- Datum: a robot palm's back plate. Depth counts forward from its front face; x and z count from the wrist centre.
- Four finger roots swing 15 degrees each way on 3 mm pins at (-29.25, 94), (-9.75, 101), (9.75, 93), (29.25, 85). The plate bears one end of each pin; this part bears the other, in a bush 4.5 mm outside.
- Each root is 9.4 mm thick, with a 0.75 mm bush flange on either side. Its lower corners, 8 mm beside the pin and 4 mm under it, swing on an 8.9 mm radius. From 5.6 mm above the pin it is thicker, and stands forward to a depth of 12.5 mm.
- Two cords swing each root, 6.7 mm to either side of its pin and at a depth of 7 mm. Their 1.5 mm sheaths come from below, end in this part and push with up to 290 N.
- Other sheaths pass under each root and need 8 mm of width.
- In front, a circuit board is held at (-19.5, 80.5) and (19.5, 71.5), and the palm cover at (0, 79.5).
- One a hand, 100 a year.

The pins need a second bearing in front, and the sheaths need something solid to push on beside each finger. One piece does both: a 2 mm plate with five pillars that reach back to the palm's plate.

The pillars are 11 mm deep: 9.4 for the root, 1.5 for two flanges and 0.1 of play. Their tops lie 10 mm under the lower of the neighbouring pins, so the swinging corners, which dip 5.9 mm under the pin at 15 degrees, clear them by 4.1 mm. The plate's tabs end 5.2 mm from the pins, 0.4 mm short of the roots' thicker part. The gaps between them are 8.6 mm wide and pass the other sheaths.

Each sheath stands in a 1.6 mm socket, 3 mm deep, and its cord goes on through a 1.1 mm hole. The pillars are 7 mm high, which leaves 3.5 mm of metal over the socket's drilled point.

The two outer pillars take dowels, which keep the front bushes in line with the rear ones. The three inner ones take screws from behind, and from the front those of the board and the cover. Low bosses of 0.5 mm carry the board.

Milled from one block of 7075, no joint lies between socket and bearing.

CAD program (CadQuery, mm):

```python
"""Knuckle bridge. x and z count from the wrist centre. The back plate's front face lies at y = 20, and depth counts from there toward -y."""

import math
import cadquery as cq

FINGER_PITCH, FINGER_Y = 19.5, 14.5
FINGER_X = [(k - 1.5) * FINGER_PITCH for k in range(4)]
KNUCKLE_Z = (110, 117, 109, 101)
SPREAD_DROP = 16  # spread axis under the knuckle axis
SPREAD_Z = [z - SPREAD_DROP for z in KNUCKLE_Z]
SOCKET_D, SOCKET_DEPTH, CORD_HOLE = 1.6, 3, 1.1  # a sheath's seat, and the hole for its cord
LEAD_IN = 0.3
BUSH_D = 4.5
SPREAD_ARM, SPREAD_CORD_Y = 6.7, -1.5
FRAME_Y = 20
FRAME_T = 2.5
TAB_R = 5.2
BRIDGE_Y, BRIDGE_T, BRIDGE_BOTTOM = 7, 2, (77, 66)
PILLAR_DROP, PILLAR_H, PILLAR_GAP, PILLAR_END = 10, 7, 4.3, 37.6
DOWEL_D, DOWEL_L, DOWEL_PRESS = 2.5, 6, 0.02  # the m6 dowel adds 0.005
BOARD_BOSS_D = 5
BOARD_BOSS_H = 0.5


def across(y):
    """The x-z plane at y; its normal points to the palm side."""
    return cq.Workplane("XZ", origin=(0, y, 0))


PITCH = {2: 0.4, 2.5: 0.45}
Y = cq.Vector(0, 1, 0)
Z = cq.Vector(0, 0, 1)


def hole(at, along, d, depth, kind="drill", blind=False, lead=0.0):
    """The solid that a hole takes away. kind: drill, ream or tap. A blind one is drilled on past its depth and ends in the drill's point."""
    r, core, drill_depth = d / 2, d / 2, depth
    if blind and kind == "tap":
        core = (d - PITCH[d]) / 2
        drill_depth = depth + 1.5 * PITCH[d] + 0.1
    elif blind and kind == "ream":
        core = (round(d, 1) - 0.15) / 2
        drill_depth = depth + 0.6
    outline = [(0, 0), (r + lead, 0)]
    if lead:
        outline.append((r, lead))
    outline.append((r, depth))
    if drill_depth > depth:
        outline += [(core, depth), (core, drill_depth)]
    point = core * math.tan(math.radians(31)) if blind else 0
    outline.append((0, drill_depth + point))
    tool = cq.Workplane("XZ").polyline(outline).close().revolve(360, (0, 0, 0), (0, 1, 0))
    return tool.val().moved(cq.Plane(at, (1, 0, 0), along).location)


def socket(at, along, wall, depth=SOCKET_DEPTH):
    """A sheath's seat, deeper than a cord ever slackens, with the hole for the cord through the wall."""
    end = (cq.Vector(*at) + along * depth).toTuple()
    return [hole(at, along, SOCKET_D, depth, blind=True), hole(end, along, CORD_HOLE, wall - depth + 0.3)]


def pillars():
    """The bridge's pillars beside the fingers, as (x from, x to, top); the spread sheaths end in them."""
    edges = [-PILLAR_END, *(x + side * PILLAR_GAP for x in FINGER_X for side in (-1, 1)), PILLAR_END]
    tops = [min(SPREAD_Z[max(k - 1, 0):k + 1]) - PILLAR_DROP for k in range(5)]
    return [(edges[2 * k], edges[2 * k + 1], tops[k]) for k in range(5)]


def pillar_centres():
    return [((x0 + x1) / 2, top - PILLAR_H / 2) for x0, x1, top in pillars()]


def bridge_plate():
    """The plate with a tab round each spread axis, its sharp inside corners rounded."""
    left, right = pillars()[0][2], pillars()[-1][2]
    shoulders = [left, *(min(u, v) - 6 for u, v in zip(SPREAD_Z, SPREAD_Z[1:])), right]
    inside = [(-10, BRIDGE_BOTTOM[0])]
    outline = across(BRIDGE_Y).moveTo(-PILLAR_END, BRIDGE_BOTTOM[0]).lineTo(-PILLAR_END, left)
    for x, z, before, after in zip(FINGER_X, SPREAD_Z, shoulders, shoulders[1:]):
        outline = (
            outline.lineTo(x - TAB_R, before)
            .lineTo(x - TAB_R, z)
            .threePointArc((x, z + TAB_R), (x + TAB_R, z))
            .lineTo(x + TAB_R, after)
        )
        inside += [(x - TAB_R, before), (x + TAB_R, after)]
    return (
        outline.lineTo(PILLAR_END, right)
        .lineTo(PILLAR_END, BRIDGE_BOTTOM[1])
        .lineTo(0, BRIDGE_BOTTOM[1])
        .lineTo(-10, BRIDGE_BOTTOM[0])
        .close()
        .extrude(-BRIDGE_T)
        .edges("|Y")
        .filter(lambda e: any(math.hypot(e.Center().x - x, e.Center().z - z) < 0.01 for x, z in inside))
        .fillet(2.1)
    )


def bridge_holes():
    centres, cord_y = pillar_centres(), FINGER_Y + SPREAD_CORD_Y
    return [
        *(hole((x, BRIDGE_Y + BRIDGE_T, z), -Y, BUSH_D, BRIDGE_T, "ream", lead=LEAD_IN) for x, z in zip(FINGER_X, SPREAD_Z)),
        *(hole((x, FRAME_Y, z), -Y, DOWEL_D - DOWEL_PRESS, DOWEL_L - FRAME_T + 0.2, "ream", True) for x, z in (centres[0], centres[4])),
        *(hole((x, FRAME_Y, z), -Y, 2.5, 4.3, "tap", True) for x, z in centres[1:4]),
        *(hole((x, BRIDGE_Y - BOARD_BOSS_H * (k != 1), z), Y, 2, 5.6, "tap", True) for k, (x, z) in enumerate(centres[1:4])),
        *(tool for k, x in enumerate(FINGER_X) for side in (-1, 1) for tool in socket((x + side * SPREAD_ARM, cord_y, pillars()[k + (side > 0)][2] - PILLAR_H), Z, PILLAR_H)),
    ]


part = bridge_plate()
for (x0, x1, top), centre in zip(pillars(), pillar_centres()):
    part = part.union(across(BRIDGE_Y).center(*centre).rect(x1 - x0, PILLAR_H).extrude(BRIDGE_Y - FRAME_Y))
part = part.union(across(BRIDGE_Y).pushPoints(pillar_centres()[1:4:2]).circle(BOARD_BOSS_D / 2).extrude(BOARD_BOSS_H))
for tool in bridge_holes():
    part = part.cut(cq.Workplane(obj=tool))

result = part
```
